- Bottom chord of one of three roof trusses in an outdoor steel kiosk. It also carries the joint between two ceiling sheets.
- Datum: top face of the ceiling, at the middle of the roof's width.
- The two 1.5 mm ceiling sheets meet under the tie's centre line.
- A 1.9 mm truss web stands along that centre line, out to 925 mm each side.
- Rafters pass above. Their underside is 150 mm up at the middle and falls at 6 degrees each way.
- In two of the trusses, upright roof sleeves of 25.4 mm diameter pass through at 965 mm each side.
- The tie is lowered into place between the lips of the eaves, which are 2249.6 mm apart.
- Each ceiling bay beside it carries a fan of 4.6 kg.
- Damp outdoor air passes through the roof space.
- 360 a year.

The tie has to join two ceiling sheets, carry the truss web and stay below the sloping rafters. I use S235 box section, 50.8 x 25.4 with a 2 mm wall. It is sawn to length and painted after welding, so it needs no tooling at 360 a year.

It lies flat. That gives each ceiling sheet 21.4 mm of flat seat, inside the tube's 4 mm corner radius. On edge, the tube would run into the rafters about 950 mm from the middle. Flat, it still clears them by nearly 8 mm near its ends.

The length is 2246 mm, which leaves just under 2 mm at each end as it drops between the eave lips.

Two upright 27 mm holes at 965 mm from the middle are there for the roof sleeves. The sleeves go in after the tie and rafters are welded. A 25.5 mm hole would leave 0.05 mm all round, which is less than drilling and welding can hold. 27 mm gives 0.8 mm all round and leaves 11.9 mm of the tube's width on each side. Each sleeve also passes a 25.5 mm hole in the rafter above, and I ask the rafters' designer to open that to 27 mm too. The middle truss has no sleeves, but its tie gets the same holes, so that all three are one piece.

CAD program (FreeCAD, mm):

```python
"""Truss tie. The origin is the middle of the tube, 12.7 mm above the ceiling's top face; x runs across the roof's width."""

import FreeCAD as App
import Part
from FreeCAD import Vector

SMALL_TUBE = 25.4
WIDE_TUBE = 50.8
TUBE_WALL = 2
BOTH = (-1, 1)
ROOF_BOLT_Y = 965
SLEEVE_D = 25.4
TIE_L = 2246


def rounded_bar(length, w, h, radius):
    """Bar along x, centred on the origin, with its long edges rounded."""
    bar = Part.makeBox(length, w, h, Vector(-length / 2, -w / 2, -h / 2))
    long_edges = [e for e in bar.Edges if abs(e.Length - length) < 1e-6]
    return bar.makeFillet(radius, long_edges)


def make_tube(length, w, h, wall=TUBE_WALL):
    """Sawn box section along x."""
    outside = rounded_bar(length, w, h, 2 * wall)
    inside = rounded_bar(length, w - 2 * wall, h - 2 * wall, wall)
    return outside.cut(inside)


part = make_tube(TIE_L, WIDE_TUBE, SMALL_TUBE)
for side in BOTH:  # the sleeves go in after welding, so their holes are wide
    hole = Part.makeCylinder((SLEEVE_D + 1.6) / 2, SMALL_TUBE, Vector(side * ROOF_BOLT_Y, 0, -SMALL_TUBE / 2))
    part = part.cut(hole)

result = part
Part.show(result)
```
